Snap pliers need something soft round each steel die to hold half a snap until the jaws close. Two are used in a tool, so 400,000 a year.

Measured up from the die's shoulder, which is 12.5 mm across:
- the die's nose is 11 mm across and ends at 2.8 mm;
- its working face is 9.2 mm across and lies at 4 mm;
- the opposite holder meets this one at 5 mm.

The ring must:
- grip the rim of a 9.5 mm snap lying on the face, in any position, and release it to a pull of a few newtons;
- stay on the die when the snap is pulled out, without glue;
- let the steel faces meet when the pliers are squeezed empty, which pushes its top down by about 1.1 mm;
- not mark white cotton.

Gripping, stretching and giving way all call for an elastomer: white TPE of 70 Shore A, injection moulded.

The bore is 10.5 mm, so the 11 mm nose stretches it by 0.5 mm and friction keeps the ring on. The ring is 5 mm tall and tapers outside from 14.2 to 13.6 mm.

At the top a lip 1 mm high grips the snap. It is moulded at 9.15 mm because the nose will widen it, to an estimated 9.25 to 9.36 mm. That is still smaller than the 9.5 mm rim and larger than the 9.2 mm steel face. The holding force needs a test.

The lip's underside is at 4 mm and the nose ends at 2.8 mm. This 1.2 mm of room lets the top sink by the 1.1 mm asked. Lead-ins of 0.3 mm at both ends guide the snap in and the ring onto its die.

The part in OpenSCAD (millimetres):

```openscad
// Holder ring.

$fn = 96;

JAW = -9;  // the face that carries the die, measured from the plane where the two holders meet
SNAP_D = 9.5;
DIE_SHOULDER = 4;  // above the jaw's face; the ring's own z = 0 is this shoulder
DIE_EDGE = 0.3;
DIE_NOSE_D = 11;
RING_D = 14.2;
RING_FRONT_D = 13.6;
RING_H = -JAW - DIE_SHOULDER;
RING_BORE = DIE_NOSE_D - 0.5;  // stretched over the nose
LIP_D = SNAP_D - 0.35;  // as moulded; widened by the nose, it still grips the snap's rim, and has room to sink to the die's step
LIP_H = 1;
LEAD_IN = 0.3;

bore = RING_BORE / 2;
lip = LIP_D / 2;
step = RING_H - LIP_H;

// the front's outer edge, rounded between the tapered side and the front
taper = atan((RING_D - RING_FRONT_D) / 2 / RING_H);
edge_x = RING_FRONT_D / 2 - DIE_EDGE * (1 - sin(taper)) / cos(taper);
edge_steps = 24;
front_edge = [
    for (i = [0:edge_steps])
        let (a = taper + (90 - taper) * i / edge_steps)
        [edge_x + DIE_EDGE * cos(a), RING_H - DIE_EDGE + DIE_EDGE * sin(a)]
];

module profile() {
    // fillets the corner between bore and lip, the only inner one
    offset(r = -DIE_EDGE) offset(delta = DIE_EDGE)
        polygon(concat(
            [[bore + LEAD_IN, 0], [RING_D / 2, 0]],
            front_edge,
            [
                [lip + LEAD_IN, RING_H], [lip, RING_H - LEAD_IN], [lip, step],
                [bore, step], [bore, LEAD_IN]
            ]
        ));
}

rotate_extrude() profile();
```
